Liquid that creeps down a fast vertical shaft must be thrown off before it reaches the bearing below. This part turns with the shaft, inside a closed, drained trough. Datum: trough floor; mm.
- Shaft: 16.98, ground, up to 7,000 rpm.
- A fixed neck, 22 outside, surrounds the shaft from the floor to height 5. Liquid must not get over it.
- Trough wall: bore 38.5. Roof at height 12.
- Keep at least 1 from all that stands still.
- It is pushed on from above, over two pins that span 16.6, and comes off again for service.
- It must not slip after years, though nothing drives it but its grip.
- Resist, PGMEA, isopropanol, ethanol.
- One in each machine; 150 a year.

The fixed neck suggests an umbrella: a disc whose rim hangs down outside the neck, so that drops leave beyond it. The rim is 34 outside and 25 inside, and hangs from height 6 to 2. That leaves 1.5 round the neck, 1 above it, and 2.25 to the trough's wall. The top slopes outward, so liquid runs to the edge. There it feels 733² × 0.017 = 9,100 m/s², over 900 g, and flies off.

Acetal resists these solvents, is light, and slides on without scoring a ground shaft. The bore is 16.9: it passes the pins, and is 0.08 tight on the shaft. Acetal creeps, so this grip fades. A groove in the bore therefore takes a 17 x 1.5 O-ring of EPDM, since PGMEA swells nitrile, squeezed by about 23%, which goes on gripping and also stops liquid in the bore.

No shoulder on the shaft sets its height. Before the trough's wall and roof go on, it is pushed down on two strips, 2 thick, laid on the trough's floor under the rim; they are then drawn out. That leaves 1 over the neck and 1 under the roof.

It is turned from rod, with bore, groove and rim in one chucking, so it runs true without balancing.

The part in build123d (millimetres):

```python
"""Slinger. Throws what creeps down the shaft into the trough; 0.08 tight, with an O-ring that still grips when the acetal has crept. z = 0 is the rim's lower edge, 2 above the trough's floor"""

from build123d import *

C03 = -0.3
GLAND_W = 2
GLAND_DEPTH = 1.15
SHANK_D = 17


def outline(points, plane=Plane.XZ):
    """A closed sketch; a corner (u, v, r) is rounded by r, or chamfered if r is negative."""
    with BuildSketch(plane) as sketch:
        with BuildLine():
            Polyline(*[p[:2] for p in points], close=True)
        make_face()
        for u, v, r in (p for p in points if len(p) == 3):
            corner = sketch.vertices().sort_by_distance((u, v, 0))[0]
            if r > 0:
                fillet(corner, r)
            else:
                chamfer(corner, -r)
    return sketch.sketch


def turned(points, datum=0):
    """Revolves a profile of radii and levels, with the datum's level as the piece's z = 0."""
    revolve(outline([(r, z - datum, *rest) for r, z, *rest in points]), Axis.Z)


def gland(radius, z):
    """The groove of an O-ring on the shaft, in a bore of that radius, from the top down."""
    floor = SHANK_D / 2 + GLAND_DEPTH
    return [(radius, z + GLAND_W / 2), (floor, z + GLAND_W / 2), (floor, z - GLAND_W / 2), (radius, z - GLAND_W / 2)]


CAP_NECK_R = 11
SLINGER_D, SLINGER_T, SLINGER_RIM, SLINGER_RING, SLINGER_BORE = 34, 9, 4, 6.5, SHANK_D - 0.1
SLINGER_PROFILE = [
    (SLINGER_BORE / 2, SLINGER_RIM, C03), (CAP_NECK_R + 1.5, SLINGER_RIM), (CAP_NECK_R + 1.5, 0, C03), (SLINGER_D / 2, 0), (SLINGER_D / 2, SLINGER_RIM),
    (11.5, SLINGER_T), (SLINGER_BORE / 2, SLINGER_T), *gland(SLINGER_BORE / 2, SLINGER_RING),
]

with BuildPart() as part:
    turned(SLINGER_PROFILE)

result = part.part
```
